Three SmCo ring magnets, 27 mm outside with a 21 mm bore, sit on a 304 steel pin in a pump's magnetic bearing, and something has to keep them there. They push each other apart with up to 100 N, and the rotor's magnets can add 160 N in the same direction. The pin is 20.96 mm in diameter with a 15.7 mm bore, has a 0.3 mm chamfer at its end and ends 2.5 mm beyond the last magnet's face, which is our datum. Around the pin's end spins a well in the rotor, 28 mm in diameter, with its floor 4 mm from the datum. Adjustment and rotor travel can bring that floor 1 mm closer, and the rotor can shift 0.27 mm sideways. The magnets' field must not be disturbed. The place is under high vacuum and is baked at 90 °C. We build 600 pumps a year, with one of these in each.

A plain ring pressed on the pin does this without a thread or glue in the vacuum. It is turned from 304 bar, which is practically non-magnetic and grows with the steel pin, so the grip lasts through the bake.

The bore is 20.92 mm, 0.04 mm tight. Holding 100 + 160 N over the 1.9 mm between the ring's chamfer and the pin's asks for 260 / (0.15 x π x 20.9 x 1.9) = 14 MPa of fit pressure; the fit is estimated to give about 40. The 0.3 mm chamfer in the bore faces the magnets, because that end goes onto the pin first.

At 2.5 mm high the ring ends flush with the pin and keeps 0.5 mm from the rotor's floor at its closest. The outside is 26 mm. Between its chamfers that bears on 2 mm of the magnet's 3 mm wide face, and it leaves 1 mm to the well's wall, ample for a 0.27 mm shift.

CAD program (build123d, mm):

```python
"""Retaining ring. The last magnet's face, the datum, is at z = 2.5; z = 0 is the end towards the rotor's floor."""

from build123d import *

PILOT = 0.02
PRESS = 0.02
FIXED_MAGNET = (10.5, 13.5, 4)
RETAINER_H = 2.5


def turned(*points):
    """Revolves a section of (r, z) points about z; a third number chamfers that corner."""
    with BuildSketch(Plane.XZ) as section:
        Polygon(*[p[:2] for p in points], align=None)
        for r, z, size in [p for p in points if len(p) == 3]:
            chamfer(section.vertices().sort_by_distance((r, z))[0], size)
    revolve(section.sketch, Axis.Z)


bore, outer = FIXED_MAGNET[0] - PILOT - PRESS, FIXED_MAGNET[1] - 0.5
with BuildPart() as retainer:
    turned((bore, 0), (outer, 0), (outer, RETAINER_H, 0.2), (bore, RETAINER_H, 0.3))

result = retainer.part
```
